Please close the battery pack of a small drone from above. The pack slides into a bay, is handled often and charges on a table.

Datum: middle of the pack's front face, at the joint with the lower half. That half is 27 x 57.7 mm outside with 0.7 mm walls. The bay's roof is 5.0 mm above the joint.

At the rear lies a 25 x 40 mm cell, its top 3.1 mm up. It needs 1 mm to swell, filled by 1.5 mm foam pads. Before it, 15.0 to 15.8 mm back, a wall of the lower half rises 1.8 mm above the joint. In front is a circuit board with its top 1.6 mm below the joint. It must be held down at two holes, 10.3 mm each side and 12.7 mm back, where 1.4 mm screws come up to 1.9 mm above the joint. A third screw rises centrally, 59.3 mm back, out of a recess 3.1 mm wide and 0.5 mm deep, to 3.6 mm above the joint.

A USB-C socket, 8.9 x 3.3 mm, 6 mm right, and contacts, 8.6 x 4.6 mm, 5.5 mm left, stand on the board and face forward. The charger, 3.2 mm left and 8.2 mm back, gets warm, and its lamp should show. 200,000 a year.

Height decides the section. The lid is 4.8 mm high, 0.2 mm under the bay's roof, with a 0.7 mm wall. Its inside is then 4.1 mm above the joint, which leaves the cell its 1 mm and squeezes the foam pads by a third.

Two bosses, 3 mm across, reach down from the roof to the board. The screws that close the pack thus clamp the board too, with 3.5 mm of screw in each boss: 2.4 mm at full thread and 1.1 mm of point. Ribs tie the bosses to the side walls. The third boss stands outside, behind the cell, because the cell fills the full width inside. Its tapered foot enters the recess and locates the lid's rear end.

The front wall is cut out for socket and contacts with 0.1 mm of play. Three slots, 8 x 1 mm, let the charger's heat out and its lamp show.

It is injection moulded in PP, light and tough when dropped. The front openings run down to the joint, so the mould halves form them without a side core.

The part in build123d (millimetres):

```python
"""Battery lid, placed as in the drone: x to the right, y forward, z up. The middle of the pack's front face, at the joint, is at (0, 15.2, 19)."""

import math
from functools import cache
from build123d import *

PACK_WALL = 0.7  # PP battery case
DRAFT = 1.0
PILOT_D = 1.1
BOSS_D = 3
LEAD_IN = 0.3
BOARD_T = 0.8
PACK_W = 27
PACK_Y = (-42.5, 15.2)
PACK_Z = (13.4, 23.8)
PACK_SPLIT_Z = 19
PROTECT_Z = 16.6
PROTECT_TOP = PROTECT_Z + BOARD_T
PROTECT_SCREWS = [(-10.3, 2.5), (10.3, 2.5)]
PACK_LUG_AT = (0, PACK_Y[0] - 1.6)
PACK_PILOT_L = 0.5
CONTACT_X = -5.5
CONTACT_W = 8.6
CONTACT_H = 4.6
USB_X = 6
USB_W = 8.94
USB_H = 3.26
CHARGER_AT, PACK_VENT_W, PACK_VENT_L, PACK_VENT_YS = (-3.2, 7), 1, 8, (4.8, 7, 9.2)  # air passes over the charger, and its lamp shows


def post(at, root_z, tip_z, d, draft=DRAFT):
    """A drafted boss, pin or core pin, d across at its tip."""
    h = abs(tip_z - root_z)
    plane = Plane((*at, root_z), z_dir=(0, 0, tip_z - root_z))
    return Solid.make_cone(d / 2 + h * math.tan(math.radians(draft)), d / 2, h, plane) if draft else Solid.make_cylinder(d / 2, h, plane)


def rib(x0, x1, y0, y1, root_z, tip_z, draft=DRAFT):
    """A drafted rib or blade of steel, with these sizes at its tip."""
    grow = abs(tip_z - root_z) * math.tan(math.radians(draft))
    ends = [Wire.make_polygon([(x0 - g, y0 - g, z), (x1 + g, y0 - g, z), (x1 + g, y1 + g, z), (x0 - g, y1 + g, z)]) for g, z in ((grow, root_z), (0, tip_z))]
    return Solid.make_loft(ends, ruled=True)


def taper(at, z0, z1, d0, d1):
    """A cone along z: the point of a pin, or the lead-in of a hole."""
    return Solid.make_cone(d0 / 2, d1 / 2, abs(z1 - z0), Plane((*at, z0), z_dir=(0, 0, z1 - z0)))


def pilot(at, mouth_z, depth):
    """A cored pilot hole with its lead-in."""
    way = math.copysign(1, depth)
    return [post(at, mouth_z, mouth_z + depth, PILOT_D - 0.08, 0.6), Solid.make_cone(0.75, 0.45, 0.3, Plane((*at, mouth_z), z_dir=(0, 0, way)))]


@cache
def pack_half(end_z, wall):
    """The battery case from its split to end_z; with a wall, the room in it."""
    end = end_z - math.copysign(wall, end_z - PACK_SPLIT_Z)
    with BuildPart() as half:
        with BuildSketch(Plane((0, sum(PACK_Y) / 2, PACK_SPLIT_Z))):
            RectangleRounded(PACK_W - 2 * wall, PACK_Y[1] - PACK_Y[0] - 2 * wall, 1.2 - wall)
        extrude(amount=end - PACK_SPLIT_Z, taper=DRAFT)
        fillet(half.faces().sort_by(Axis.Z)[0 if end < PACK_SPLIT_Z else -1].edges(), 0.85 - wall)
    return half.part


def pack_ports():
    """The openings for the contacts and for the USB-C socket."""
    with BuildPart() as ports:
        with BuildSketch(Plane.XZ.offset(-PACK_Y[1])):
            with Locations((USB_X, PROTECT_TOP + USB_H / 2)):
                RectangleRounded(USB_W + 0.2, USB_H + 0.2, USB_H / 2)
            with Locations((CONTACT_X, PROTECT_TOP + CONTACT_H / 2)):
                Rectangle(CONTACT_W + 0.2, CONTACT_H + 0.2)
        extrude(amount=PACK_WALL + 0.1)
    return ports.part


def pack_vents(low_z):
    """Slots in the roof over the charger."""
    with BuildPart() as vents:
        with BuildSketch(Plane.XY.offset(low_z)):
            with Locations(*[(CHARGER_AT[0], y) for y in PACK_VENT_YS]):
                SlotOverall(PACK_VENT_L, PACK_VENT_W)
        extrude(amount=PACK_WALL)
    return vents.part


roof_z, foot_z = PACK_Z[1] - PACK_WALL, PACK_SPLIT_Z - PACK_PILOT_L
with BuildPart() as lid:
    add(pack_half(PACK_Z[1], 0))
    # The rear boss stands in a recess of the pack's lower half
    add([taper(PACK_LUG_AT, PACK_SPLIT_Z, z, BOSS_D, BOSS_D - less) for z, less in ((PACK_Z[1], 0.15), (foot_z, LEAD_IN))])
    add(rib(-0.8, 0.8, PACK_LUG_AT[1], PACK_Y[0] + 0.6, PACK_SPLIT_Z, PACK_Z[1]))
    add(pack_half(PACK_Z[1], PACK_WALL), mode=Mode.SUBTRACT)
    add([post(at, roof_z, PROTECT_TOP, BOSS_D, 0.6) for at in PROTECT_SCREWS])
    add([rib(*sorted((x, math.copysign(PACK_W / 2 - 0.4, x))), y - PACK_WALL / 2, y + PACK_WALL / 2, roof_z, PACK_SPLIT_Z, 0.6) for x, y in PROTECT_SCREWS])
    add([s for at, z in (*((at, PROTECT_TOP) for at in PROTECT_SCREWS), (PACK_LUG_AT, foot_z)) for s in pilot(at, z, roof_z - z)], mode=Mode.SUBTRACT)
    add([pack_ports(), pack_vents(roof_z)], mode=Mode.SUBTRACT)

result = lid.part
```
